We need the part that closes the rotor pod of a rear drone arm from below and stands on the ground; 400,000 a year. Origin: rotor axis at the pod's lower edge, x outward, z up.

The pod's mouth is 15 mm across. On its outer side is a notch 5.2 mm wide and 1.4 high. Two bosses with 1.1 mm pilots end at z 1.4, at (0, ±6); two plain rests end at the same height at (−5.3, ±4.6). At x −8.59 a motor sleeve, 9.6 mm across, passes through the mouth, and below it a cup of 9.4 mm hangs to z −10.3. The rotor shaft's head, 2.7 mm across, turns on the axis and reaches down to z 0.8. The ground is at z −11.7. Take 11 N for a hard landing on this foot alone. Grass and dust outside.

Plate and foot are one ABS moulding. The plate is 1.4 mm thick to lie flush under the bosses and rests, 14.8 mm across, with a bite out of it for the motor sleeve. A tab 5 mm wide drops into the notch and places it; two 1.4 mm screws hold it.

The foot is a hollow box that tapers from 11 × 8 mm to 9.5 × 7 at the ground. It is open through the plate, which it has to be: the shaft's head dips into the plate's thickness. Its inner face stays just clear of the motor's cup, and its 11.7 mm height keeps the cup 1.4 mm off the ground. Walls of 1.1 mm have more than 28 mm² of section, so 11 N is under 0.4 MPa. The toe is rounded by 1.1 mm. The walls are whole all round, since they close the pod too: a window of 4.4 × 6.8 mm in the outer face would let grass and dust through the hollow box and the open plate to the turning shaft's head. Without one, the mould needs no slide.

The part in CadQuery (millimetres):

```python
"""Rear foot."""

from math import sqrt
import cadquery as cq

WALL = 1.1
PLAY = 0.1  # a side, between the plate and the pod's mouth
SMALL_FREE = 1.6
ARM_H = 11.5
POD_D = 17.5
POD_MOUTH_D = 15
SLEEVE_D = 9.6
SOLE_T = 1.4
FOOT_SCREW_Y = 6
TAB_W = 5
REAR = dict(rim=23.2, drop=0)
MODULE = 0.3
PINION_TEETH = 9
GEAR_TEETH = 48
CENTRES = MODULE * (PINION_TEETH + GEAR_TEETH) / 2 + 0.04

FOOT_H = REAR["rim"] - REAR["drop"] - ARM_H
FOOT_ROWS = [(0, -3.8, 7.2, 4), (-FOOT_H, -3.5, 6, 3.5)]  # z, x0, x1, half width


def leg_section(rows, z, wall=0):
    """The leg's closed outline at height z, drawn in by wall."""
    t = (z - rows[0][0]) / (rows[1][0] - rows[0][0])
    x0, x1, half = [a + (b - a) * t for a, b in zip(rows[0][1:], rows[1][1:])]
    x0, x1, half = x0 + wall, x1 - wall, half - wall
    r0, r1 = 1.3 - wall, half - 0.2
    m0, m1 = r0 * (1 - sqrt(0.5)), r1 * (1 - sqrt(0.5))
    return (
        cq.Workplane("XY", origin=(0, 0, z))
        .moveTo(x0, -half + r0)
        .threePointArc((x0 + m0, -half + m0), (x0 + r0, -half))
        .lineTo(x1 - r1, -half)
        .threePointArc((x1 - m1, -half + m1), (x1, -half + r1))
        .lineTo(x1, half - r1)
        .threePointArc((x1 - m1, half - m1), (x1 - r1, half))
        .lineTo(x0 + r0, half)
        .threePointArc((x0 + m0, half - m0), (x0, half - r0))
        .close()
        .val()
    )


def leg_body(rows, wall=0):
    sections = [leg_section(rows, z, wall) for z in (SOLE_T + 1 if wall else 0, rows[1][0] + wall)]
    return cq.Workplane(obj=cq.Solid.makeLoft(sections, True))


rows = FOOT_ROWS
tab_x = POD_D / 2 - 0.15
toe = 1.1

leg = leg_body(rows).faces("<Z").edges().fillet(toe)

tab_side = sqrt(tab_x**2 - (TAB_W / 2) ** 2)
tab = (
    cq.Workplane("XY")
    .moveTo(0, -TAB_W / 2)
    .lineTo(tab_side, -TAB_W / 2)
    .threePointArc((tab_x, 0), (tab_side, TAB_W / 2))
    .lineTo(0, TAB_W / 2)
    .close()
    .extrude(SOLE_T)
)
sleeve = cq.Workplane("XY").center(-CENTRES, 0).circle(SLEEVE_D / 2 + 0.05).extrude(SOLE_T)
screws = (
    cq.Workplane("XY")
    .pushPoints([(0, -FOOT_SCREW_Y), (0, FOOT_SCREW_Y)])
    .circle(SMALL_FREE / 2)
    .extrude(SOLE_T)
)
plate = (
    cq.Workplane("XY")
    .circle(POD_MOUTH_D / 2 - PLAY)
    .extrude(SOLE_T)
    .union(tab)
    .cut(sleeve)
    .cut(screws)
)

# open only upward: whole walls keep grass and dust off the shaft's head
result = leg.union(plate).cut(leg_body(rows, WALL))
```
